This is the bench plate under a turning electrophoresis cell that weighs about 5 kg filled. A plastic disc runs on its top face, with arms that reach 89 mm from the pivot and must stay supported at every angle; the disc's spigot, at most 9.9 mm in diameter and 6 mm long, passes down through the plate and is held from below by a 15 x 1 mm washer and a screw head 9.1 mm wide and 4 mm high. The plate stands on four rubber feet, 12 mm in diameter and 3 mm thick, may cover at most 480 x 210 mm, must not tip when 40 N pushes down on the cell 164 mm from the pivot in any direction, and meets spilled buffer and detergent; 2,000 are needed a year.

The arms set the width: at 182 mm, the plate reaches 91 mm from the pivot, just past their 89 mm. The length is 392 mm.

I rout it from solid 12 mm PVC, which tolerates buffer and detergent. Its 1.2 kg also helps against tipping. The feet stand 78 mm from the long centre line, so with the cell turned across, it tips at 61 N x 78 / (164 - 78) = 55 N.

From below, a recess 20 mm wide and 6.6 mm deep hides the washer and screw head, which need 5 mm. That leaves 5.4 mm of plate round the 10 mm pivot hole. The spigot is 6 mm long, so the washer clears the plate by 0.6 mm and the disc turns freely.

The feet sit in pockets 1 mm deep, which locate them for gluing. Every pocket opens downward and the pivot hole goes right through, so one set-up with the underside up does it all.

The model, in build123d:

```python
"""Base."""

from build123d import *

SIDES = (1, -1)
UP = (Align.CENTER, Align.CENTER, Align.MIN)
BASE_X, BASE_W, BASE_T, BASE_R = 196, 91, 12, 16
PAD_D = 12
PAD_SINK = 1
PAD_INSET = 13
SPIGOT_D = 10
RECESS_D = 20
RECESS_DEPTH = 6.6
PAD_SPOTS = [(i * (BASE_X - PAD_INSET), k * (BASE_W - PAD_INSET)) for i in SIDES for k in SIDES]

with BuildPart() as base:
    with BuildSketch():
        RectangleRounded(2 * BASE_X, 2 * BASE_W, BASE_R)
        Circle(SPIGOT_D / 2, mode=Mode.SUBTRACT)
    extrude(amount=BASE_T)
    Cylinder(RECESS_D / 2, RECESS_DEPTH, align=UP, mode=Mode.SUBTRACT)
    with Locations(*PAD_SPOTS):
        Cylinder(PAD_D / 2 + 0.5, PAD_SINK, align=UP, mode=Mode.SUBTRACT)

result = base.part
```
